Your piece hangs a gripper's wrist servo under the front of a rover's deck. Datum: wrist axis, at the servo's middle; y astern, z up.

The deck's underside is at z = 21.5, with M3x8 screws coming through its 4 mm at x = ±20, y = 27 and 36.5. The body leaves an opening 49 mm wide, and its underside is at z = −22.5; please end level with it.

The servo's tail is 32 wide and 32 high and ends at y = 38.5. Raised panels on both sides, 20.6 high, stand 3 mm proud up to y = 33. M2 nuts sit in both flanks at (y 30.5, z ±13.5) and (36, ±8), for 12 mm screws that must enter 3.8.

Keep y below 20 free for the moving hand. At stall the fingertips, 142 mm ahead, pull down with 11 N. Two 2 mm leads pass beneath, under a clamp bar centred at (x 4, y 32), with screws 32 apart. A foam pad on the bar, 25 wide and 4 thick, is squeezed to 3 and holds them. 30 a year.

A block with a pocket takes the servo's tail from the front, so the servo can be slid in and screwed from both flanks. It is printed in PETG on its back, pocket upward, so the pocket needs no support.

The block is 48.4 mm wide, 0.3 a side less than the opening. That leaves flanks of 8 mm, thick enough for M3 inserts beside the servo, and the 12 mm screws then enter 3.8 as asked. The pocket has 0.15 mm a side across the servo, and wider side recesses for its raised panels.

The block runs from y = 22.5 to 43. The fingertip load turns it about its rear edge with 11 × 185 = 2,035 N mm. The front deck screws, 16 mm from that edge, take most of it, about 55 N each, which inserts in PETG hold. So the front stands back by 5 mm except for the two lugs round those screws.

Underneath, a groove 26 wide and 3 deep takes the leads, with pilot holes beside it for the clamp.

The model, in CadQuery:

```python
"""Servo holder. Holds the wrist servo under the deck; the wrist axis is x."""

import cadquery as cq

SIDES = (-1, 1)
M2_HOLE = 2.4
PILOT_D = 1.8
INSERT_D = 4
SEAT_PLAY = 0.15  # at the servo's sides and end; twice as much above and below it
LEAD_IN = 0.5  # at the pocket's mouth
SERVO_W, SERVO_T = 32, 32
SERVO_TAIL = 38.5
SERVO_HUMP_W, SERVO_HUMP_H, SERVO_HUMP_END = 20.6, 3, 33
SERVO_ROW, SERVO_PITCH, SERVO_FIRST = 13.5, 8, 6.5  # flange holes
SERVO_SIDE_HOLES = [(s * SERVO_ROW, -SERVO_FIRST - k * SERVO_PITCH) for k in range(4) for s in SIDES]
SERVO_END_HOLES = [(s * SERVO_PITCH, -36) for s in SIDES]
SERVO_FACE = SERVO_T / 2
SERVO_BACK = SERVO_FACE + SERVO_HUMP_H
HUMP_PLAY = 0.3
CHASSIS_H = 37
CHASSIS_Z = 24
PILLAR_L = 25
BODY_H = 44
BODY_Z = CHASSIS_Z + CHASSIS_H + PILLAR_L
DECK_UNDER = BODY_Z + BODY_H
HOLDER_SCREWS = [(s * 20, y) for s in SIDES for y in (-85, -75.5)]
CLAMP_SCREW_SPAN = 32
CLAMP_WAY, CLAMP_GAP = 26, 3  # the leads' way under a clamp
CLAMP_PILOT_DEPTH = 5.4
WRIST_Y, WRIST_Z = -112, 108.5
HOLDER_W = 48.4
HOLDER_FRONT = 22.5
HOLDER_BACK = 43
HOLDER_RECESS, HOLDER_LUG = 5, 7.5  # its front stands back, but for the lugs of two deck screws
HOLDER_INSERT_DEPTH = 5.6
HOLDER_CLAMP_AT = (4, 32)  # the clamp bar's middle, from the wrist axis


def shifted(points, by):
    return [(u + by[0], v + by[1]) for u, v in points]


def level(z):
    """Workplane in x and y; it extrudes upward."""
    return cq.Workplane("XY", origin=(0, 0, z))


def front(y):
    """Workplane in x and z; it extrudes toward -y."""
    return cq.Workplane("XZ", origin=(0, y, 0))


CLAMP_HOLES = [(s * CLAMP_SCREW_SPAN / 2, 0) for s in SIDES]
HOLDER_SEAT = (*HOLDER_CLAMP_AT, BODY_Z - WRIST_Z)
HOLDER_HOLES = SERVO_SIDE_HOLES[-2:] + SERVO_END_HOLES

gap, top = SERVO_FACE + SEAT_PLAY, DECK_UNDER - WRIST_Z
middle = top - BODY_H / 2
pocket_w, pocket_h = 2 * gap, SERVO_W + 4 * SEAT_PLAY

body = front(HOLDER_BACK).center(0, middle).rect(HOLDER_W, BODY_H).extrude(HOLDER_BACK - HOLDER_FRONT)
pocket = front(SERVO_TAIL + SEAT_PLAY).rect(pocket_w, pocket_h).extrude(SERVO_TAIL)

lugs = (
    front(HOLDER_FRONT + HOLDER_RECESS)
    .pushPoints([(s * (gap + HOLDER_W / 2) / 2, top - HOLDER_LUG / 2) for s in SIDES])
    .rect(HOLDER_W / 2 - gap, HOLDER_LUG)
    .extrude(HOLDER_RECESS)
)
recess = (
    front(HOLDER_FRONT + HOLDER_RECESS)
    .center(0, middle)
    .rect(HOLDER_W, BODY_H)
    .extrude(HOLDER_RECESS)
    .cut(lugs)
)

lead_in = (
    front(HOLDER_FRONT + HOLDER_RECESS + LEAD_IN)
    .rect(pocket_w, pocket_h)
    .workplane(offset=LEAD_IN)
    .rect(pocket_w + 2 * LEAD_IN, pocket_h + 2 * LEAD_IN)
    .loft(ruled=True)
)
hump = (
    front(SERVO_HUMP_END + HUMP_PLAY)
    .rect(2 * (SERVO_BACK + HUMP_PLAY), SERVO_HUMP_W + 2 * HUMP_PLAY)
    .extrude(SERVO_TAIL)
)

servo_holes = (
    cq.Workplane("YZ")
    .pushPoints([(-y, z) for z, y in HOLDER_HOLES])
    .circle(M2_HOLE / 2)
    .extrude(HOLDER_W / 2, both=True)
)
inserts = (
    level(top)
    .pushPoints(shifted(HOLDER_SCREWS, (0, -WRIST_Y)))
    .circle(INSERT_D / 2)
    .extrude(-HOLDER_INSERT_DEPTH)
)

# the way of the gripper's leads, and the screw holes of their clamp
seat = cq.Workplane("XY", origin=HOLDER_SEAT)
leads_way = seat.rect(CLAMP_WAY, HOLDER_BACK).extrude(CLAMP_GAP)
clamp_holes = (
    cq.Workplane("XY", origin=HOLDER_SEAT)
    .pushPoints(CLAMP_HOLES)
    .circle(PILOT_D / 2)
    .extrude(CLAMP_PILOT_DEPTH)
)

result = (
    body.cut(pocket)
    .cut(recess)
    .cut(lead_in)
    .cut(hump)
    .cut(servo_holes)
    .cut(inserts)
    .cut(leads_way)
    .cut(clamp_holes)
)
```
